- Right-hand wall of a drone's camera cage: it holds one side of a tilting camera and shields it in a crash.
- Datum: x from the craft's centre plane, right negative; y from the rotor centre, nose negative; z from the floor; mm.
- Two cross posts end at x −12, at (y, z) = (−83.5, 52.3) and (−55.5, 44.3); M2 screws.
- Camera side at x −10. Its M2 pivot screw is at (−91.5, 36.5). A second, 5.2 away, swings from straight above to 35° rearward. A rubber damper fills the gap and plugs into this wall; the heads should be sheltered.
- Frame top at z 38: M3 thread at (x, y) = (−15, −34.5), M2 at (−19.5, −100).
- A Ø5 post below that M2 has a socket at z 27 for an M2 screw tip.
- Load: 3.3 N down, half of an action camera at 4 g, at (−50, 55).
- Outdoors, dry; 1,500 needed yearly.

Flight load is small; crashes and screw seats set the thickness. I mill 6061 from a block in three set-ups, because the wall and its two horizontal ears need cuts from different sides. Anodising protects it.

The wall is 4 mm thick, which gives the damper's plug a seat and lets the camera screws' heads lie inside. Its three-cornered window follows the pivot and the second screw's arc, with 2.4 mm all round.

Behind the window, a pocket from the inside leaves a 1.6 mm web to save mass, or 1.1 mm where the outer face is sunk. The pocket's front edge lies at y −84.6, which leaves a rim of 1.5 mm to the window, just where a crash drives the damper's plug back. With the edge at −85.6 the rim would thin to 0.5 mm: too weak a seat. The bent slot ends 1 mm behind that edge, so neither it nor its sunk border cuts into the rim. Cross-post screws sit in counterbores 1.2 mm deep.

The rear ear is 4 mm thick for a countersunk M3, and the front one 2.4 mm for an M2. A foot reaches below the frame's top and carries an M2 screw at z 27, whose tip enters the post's socket and steadies the nose. The outer top edge has a 2 mm rounding that runs out at both ends.

The model, in CadQuery:

```python
"""Cage plate right."""

import math
import cadquery as cq

DECK = 34.5
PLATE_T = 3.5
TOP = DECK + PLATE_T
M2 = 2
M2_CLEAR = 2.2
M3_CLEAR = 3.2
M2_SINK, M3_SINK = 4.5, 6.7
NOSE_POST = (19.5, -100)
PLATE_NOSE = -68
EAR_SCREW = (15, -34.5)
CAGE_IN, CAGE_OUT, BROW_IN = 12, 16, 8
CAGE_EDGE, CAGE_EDGE_ENDS, CAGE_RUN_OUT = 2, (-49, -100), 6
CAGE_SLOPE = 20
BROW, BROW_Z, BROW_TAPER = (-78, 56.5), 54.3, (-79.5, -74)
CAGE_FRONT, CAGE_FOOT = -104, 22
FRONT_EAR_R, FRONT_EAR_T, REAR_EAR_R, REAR_EAR_T, EAR_BLEND = 4.5, 2.4, 5, 4, 2.2
CROSS_POSTS = [(-83.5, 52.3), (-55.5, 44.3)]
FOOT_SCREW = (NOSE_POST[1], 27)
HEAD_SEAT = 4.2
HEAD_DEPTH = 1.2
CAGE_SLOTS = [[(-76.8, 52.6), (-64, 48)], [(-82.5, 40.1), (-78.5, 44.6), (-74, 44.2)], [(-51.3, 41.2), (-50.3, 41.9)]]
CAGE_SLOT_W, CAGE_WEB = 2.2, 1.6
CAGE_SUNK, SLOT_BORDER = 0.5, 0.7
PIVOT = (-91.5, 36.5)
TILT_MAX = 35
CAMERA_SCREWS = 5.2
WINDOW_R = 2.4


def polar(r, degrees, about=(0, 0)):
    return about[0] + r * math.cos(math.radians(degrees)), about[1] + r * math.sin(math.radians(degrees))


def tan(degrees):
    return math.tan(math.radians(degrees))


def through(view, corners):
    """An open line on the workplane through corners (x, y) or (x, y, radius)."""
    points = [cq.Vector(c[0], c[1]) for c in corners]
    for k, (corner, p) in enumerate(zip(corners, points)):
        back, on = (points[k - 1] - p).normalized(), (points[(k + 1) % len(points)] - p).normalized()
        r, half = corner[2] if len(corner) > 2 else 0, back.getAngle(on) / 2
        start, end = p + back * (r / math.tan(half)), p + on * (r / math.tan(half))
        view = view.lineTo(start.x, start.y) if k else view.moveTo(start.x, start.y)
        if r:
            middle = p + (back + on).normalized() * (r * (1 / math.sin(half) - 1))
            view = view.threePointArc((middle.x, middle.y), (end.x, end.y))
    return view


def rounded(view, corners):
    """A closed outline on the workplane through corners (x, y) or (x, y, radius)."""
    return through(view, corners).close()


def side_view(x):
    return cq.Workplane("YZ", origin=(x, 0, 0))


def top_view(z):
    return cq.Workplane("XY", origin=(0, 0, z))


NECK_Y = BROW[0] + (BROW[1] - TOP - REAR_EAR_T) / tan(CAGE_SLOPE)
CAGE_CREST = [(EAR_SCREW[1] + REAR_EAR_R + 1, TOP + REAR_EAR_T), (NECK_Y, TOP + REAR_EAR_T, 8), (*BROW, 5), (-88.5, BROW[1] - 0.4, 4), (CAGE_FRONT, 41, 9), (CAGE_FRONT, CAGE_FOOT, 3)]
CAGE_KEEL = [(-96.5, CAGE_FOOT, 3), (-92, 28.5, 4), (-77.5, 30.5, 4), (PLATE_NOSE - 1.5, TOP, 3), (EAR_SCREW[1] + REAR_EAR_R + 1, TOP)]
BROW_UNDER = [(-70, BROW_Z), (-70, 60), (-97, 60), (-97, 51), (-90.5, 51, 1), (-87.2, BROW_Z, 1.2)]
CAGE_POCKET = [(-79.5, 53.9, 1.3), (-60, 47.6, 1.3), (-60, 40, 1.3), (-72, 40, 2), (-79, 34.5, 2), (-84.6, 36, 1.3), (-84.6, 42, 2), (-79.5, 48.5, 2)]  # its front edge leaves the window a rim of 1.5
CAGE_PANEL = [(-84.6, 37.8, 1.3), (-78.5, 44.6, 1.3), (-72.6, 45.2, 3), (-63.6, 39.7, 1.3), (-70.6, 39.7, 4), (-78.3, 32.4, 2), (-84.6, 31.6, 1.3)]


def cage_profile(x, depth):
    return rounded(side_view(x), CAGE_CREST + CAGE_KEEL).extrude(depth)


def cage_window():
    """The three-cornered window round the camera's pivot and the arc of its second screw."""
    low, middle, high = [polar(CAMERA_SCREWS, 90 - tilt, PIVOT) for tilt in (TILT_MAX, TILT_MAX / 2, 0)]
    return (
        side_view(CAGE_IN)
        .moveTo(*PIVOT)
        .lineTo(*low)
        .threePointArc(middle, high)
        .close()
        .offset2D(WINDOW_R)
        .extrude(CAGE_OUT - CAGE_IN + 0.5)
    )


def cage_slots(x, depth, border=0):
    slots, width = side_view(x), CAGE_SLOT_W + 2 * border
    for line in CAGE_SLOTS:
        for a, b in zip(line, line[1:]):
            angle = math.degrees(math.atan2(b[1] - a[1], b[0] - a[0]))
            slots = (
                slots.moveTo((a[0] + b[0]) / 2, (a[1] + b[1]) / 2)
                .slot2D(math.dist(a, b) + width, width, angle)
                .extrude(depth)
            )
    return slots


def ear(screw, r, thickness, start, end):
    """An ear blended into a length of the side plate."""
    return (
        top_view(TOP)
        .moveTo(CAGE_IN, start - 6)
        .rect(CAGE_OUT - CAGE_IN, end - start + 6, centered=False)
        .extrude(thickness)
        .moveTo(*screw)
        .circle(r)
        .extrude(thickness)
        .edges("|Z")
        .filter(lambda e: e.Center().x < CAGE_OUT + 0.1 and abs(math.dist((e.Center().x, e.Center().y), screw) - r) < 1e-3)
        .fillet(EAR_BLEND)
    )


def run_out(at, way, turn):
    """The point where an arc that leaves in the direction way has turned by so many degrees."""
    return polar(2 * CAGE_RUN_OUT * math.sin(math.radians(abs(turn) / 2)), way + turn / 2, at)


def crest_rounding():
    """The rounding of the cage's outer edge from the neck over the brow, with an arc at each end that lets it run out."""
    rear_y, front_y = CAGE_EDGE_ENDS
    rear = (rear_y, BROW[1] - (rear_y - BROW[0]) * tan(CAGE_SLOPE))
    (y0, z0, _), (y1, z1, _) = CAGE_CREST[3:5]
    front = (front_y, z1 + (front_y - y1) * (z0 - z1) / (y0 - y1))
    front_way = math.degrees(math.atan2(z1 - z0, y1 - y0))

    start = run_out(rear, -CAGE_SLOPE, 50)
    path = side_view(CAGE_OUT).moveTo(*start).threePointArc(run_out(rear, -CAGE_SLOPE, 25), rear)
    path = through(path, [rear, *CAGE_CREST[2:4], front])
    path = path.threePointArc(run_out(front, front_way, -25), run_out(front, front_way, -50))

    r = CAGE_EDGE
    middle = r * (math.sqrt(0.5) - 1)
    section = cq.Plane(origin=(CAGE_OUT, *start), xDir=(1, 0, 0), normal=(0, *polar(-1, 50 - CAGE_SLOPE)))
    return (
        cq.Workplane(section)
        .moveTo(0.02, -r)
        .lineTo(1, -r)
        .lineTo(1, 1)
        .lineTo(-r, 1)
        .lineTo(-r, 0.02)
        .threePointArc((middle, middle), (0.02, -r))
        .close()
        .sweep(path, transition="transformed")
    )


def make_cage_plate_left():
    ears = (
        ear(NOSE_POST, FRONT_EAR_R, FRONT_EAR_T, CAGE_FRONT, -91)
        .union(ear(EAR_SCREW, REAR_EAR_R, REAR_EAR_T, -44, EAR_SCREW[1]))
        .intersect(cage_profile(0, 30))
    )
    brow = (
        cage_profile(BROW_IN, CAGE_IN - BROW_IN)
        .intersect(rounded(side_view(BROW_IN), BROW_UNDER).extrude(CAGE_IN - BROW_IN))
        .cut(rounded(top_view(0), [(BROW_IN, BROW_TAPER[0]), (CAGE_IN, BROW_TAPER[1]), (CAGE_IN, -60), (BROW_IN, -60)]).extrude(60))
    )
    cage = (
        cage_profile(CAGE_IN, CAGE_OUT - CAGE_IN)
        .cut(crest_rounding())
        .cut(cq.Workplane(origin=(0, EAR_SCREW[1], 0)).box(60, 20, 120, centered=(True, False, True)))
        .union(ears)
        .union(brow)
        .cut(rounded(side_view(CAGE_IN), CAGE_POCKET).extrude(CAGE_OUT - CAGE_IN - CAGE_WEB))
    )
    # The sunk border of each slot, and the sunk panel under the bent one.
    cage = (
        cage.cut(cage_slots(CAGE_OUT, -CAGE_SUNK, SLOT_BORDER))
        .cut(rounded(side_view(CAGE_OUT), CAGE_PANEL).extrude(-CAGE_SUNK))
        .cut(cage_window())
        .cut(cage_slots(CAGE_IN, CAGE_OUT - CAGE_IN + 0.5))
    )
    return (
        cage.copyWorkplane(side_view(CAGE_OUT))
        .pushPoints(CROSS_POSTS)
        .cboreHole(M2_CLEAR, HEAD_SEAT, HEAD_DEPTH, CAGE_OUT - CAGE_IN)
        .copyWorkplane(side_view(CAGE_OUT))
        .pushPoints([FOOT_SCREW])
        .hole(M2, CAGE_OUT - CAGE_IN)
        .copyWorkplane(top_view(TOP + FRONT_EAR_T))
        .pushPoints([NOSE_POST])
        .cskHole(M2_CLEAR, M2_SINK, 90, FRONT_EAR_T)
        .copyWorkplane(top_view(TOP + REAR_EAR_T))
        .pushPoints([EAR_SCREW])
        .cskHole(M3_CLEAR, M3_SINK, 90, REAR_EAR_T)
        # The screw's head also clears the foot of the neck.
        .cut(top_view(TOP + REAR_EAR_T).moveTo(*EAR_SCREW).circle(M3_SINK / 2).extrude(REAR_EAR_T))
    )


result = make_cage_plate_left().mirror("YZ")
```
